Along a vehicle's side, a viewing slot above the lower skirt needs a floor that closes the view down into the chassis. It is carried by the skirt and comes off with it, sideways. Distances are inwards from the skirt's inner face, and lengthwise from the vehicle's middle. The chassis wall stands 82.5 mm in. Two thick pads on it, from 533 to 637 mm each way, come out to 67.5 mm. A sheet-metal wall stands on the floor: its front face is a flat V, 24.5 mm in at the middle and 76.5 mm in at 440 mm each way. The floors of the vehicle's ends begin at 735 mm. Nothing but dirt rests on it. 100 a year.

With no load to carry, 2 mm sheet is enough: DC01, laser-cut flat, welded to the skirt's inner face, and stiff once the V-shaped wall is welded on top.

The outer edge is straight and 1,458 mm long, which leaves 6 mm to the end floors. The inner edge follows what stands there. At the middle the floor is 29.5 mm wide, just past the back of the wall. It widens with the V to 79.5 mm at its ends, 3 mm from the chassis wall.

Before the thick pads it steps back to 64.5 mm, again with 3 mm to spare, and keeps that width to the end. The inner edge hooks behind nothing, so skirt, floor and wall pull straight off sideways. The outline is the same on both halves.

The part in FreeCAD (millimetres):

```python
"""Side slot floor. x runs outwards from the vehicle's middle, with the skirt's inner face at 652.5; y runs lengthwise from the middle, and z up from the ground."""

import FreeCAD as App
import Part
from FreeCAD import Vector

HALF_W = 660
SLOT_Z = (148, 200)  # the gap that the scanners look through
SHELL_T = 2.5
SKIRT_T = 3
INNER_X = HALF_W - SHELL_T
SHELL_GAP = 2
SKIRT_X = INNER_X - SHELL_GAP
SEAT_X = SKIRT_X - SKIRT_T
LINER_T = 2
SIDE_TIP_X = 628
LINER_JOINT_Y = 735
SIDE_KNEE = (576, 440)
WEB_X = (562, 570)
DOUBLER_T = 15

FLOOR_Z = SLOT_Z[0] - 1  # top of the slot's floor

x, y = WEB_X[1] + DOUBLER_T + 3, LINER_JOINT_Y - 6
back = [(x, y), (x, SIDE_KNEE[1] + 40), (SIDE_KNEE[0] - 3, SIDE_KNEE[1] + 20), (SIDE_KNEE[0] - 3, SIDE_KNEE[1] - 15)]  # clear of the thick pads on the chassis wall
points = [(SEAT_X, -y), (SEAT_X, y), *back, (SIDE_TIP_X - 5, 0), *[(u, -v) for u, v in back[::-1]]]
outline = Part.makePolygon([Vector(u, v, FLOOR_Z) for u, v in [*points, points[0]]])

result = Part.Face(outline).extrude(Vector(0, 0, -LINER_T))
Part.show(result)
```
